A torch slide moves up and down on two profile rails, driven by a ball screw between them. This part stands between one rail's two guide blocks and the slide plate. Depths are from the rails' mounting face.

- Guide blocks: top face 30 mm deep, 63 mm wide, centres 150 mm apart along the rail. Each has four M6 threads, 53 mm apart across and 40 along.
- Rails: 130 mm apart, centre to centre.
- Screw axis midway between the rails, 25 mm deep. The nut reaches 45 mm deep and the screw's bearing 43 mm; the slide plate must pass in front of both.
- The nut's bracket is 60 mm wide and sits between the two risers.
- The 12 mm slide plate is clamped through this part to the blocks.
- Load: a 100 N m pitching moment from the head.
- 40 a year.

Bolted straight to the blocks, the slide plate would lie 30 mm deep and run into the nut and the bearing. The riser lifts it. At 20 mm thick it puts the plate's back at 50 mm, clear of the nut by 5 mm and of the bearing by 7.

Aluminium 6061 keeps the moving slide light, and the load is small: 100 N m over blocks 150 mm apart is 670 N, shared by two rails. Each riser is sawn from bar and milled, since both must be equally thick or the slide would twist its blocks.

It is 65 mm wide, just over the block's 63, and leaves 2.5 mm to the nut's bracket. The 220 mm length covers both blocks' bolted flanges. Eight 6.6 mm clearance holes match the threads, so the same screws clamp plate, riser and block together.

CAD program (FreeCAD, mm):

```python
"""Slide riser. z = 0 is its face on the guide blocks, 30 mm deep; z runs toward the slide plate, y along the rail."""

import FreeCAD as App
import Part
from FreeCAD import Vector

CLEAR = {3: 3.4, 4: 4.5, 5: 5.5, 6: 6.6, 8: 9, 10: 11, 12: 13.5, 16: 17.5}


def corners(a, b, x=0, y=0):
    """Four points, a by b apart, round (x, y)."""
    return [(x + i * a / 2, y + j * b / 2) for i in (-1, 1) for j in (-1, 1)]


def row(count, pitch, middle=0):
    """Evenly spaced places about a middle."""
    return [middle + (k - (count - 1) / 2) * pitch for k in range(count)]


GUIDE_20 = dict(w=20, h=17.5, waist=14.6, screw=5, hole=6, head=9.5, sink=8.5, top=30, gap=4.6, wide=63, body=42, flange=10, long=77.5, holes=(40, 53), tap=6)
Z_BLOCKS = (845, 995)
RISER = (65, 220, 20)


def holes(points, d, depth):
    """Round holes, up from z = 0."""
    return [Part.makeCylinder(d / 2, depth, Vector(x, y, 0)) for x, y in points]


w, length, t = RISER
part = Part.makeBox(w, length, t, Vector(-w / 2, -length / 2, 0))
part = part.cut(holes([p for z in row(2, Z_BLOCKS[1] - Z_BLOCKS[0]) for p in corners(*GUIDE_20["holes"][::-1], 0, z)], CLEAR[6], t))

result = part
Part.show(result)
```
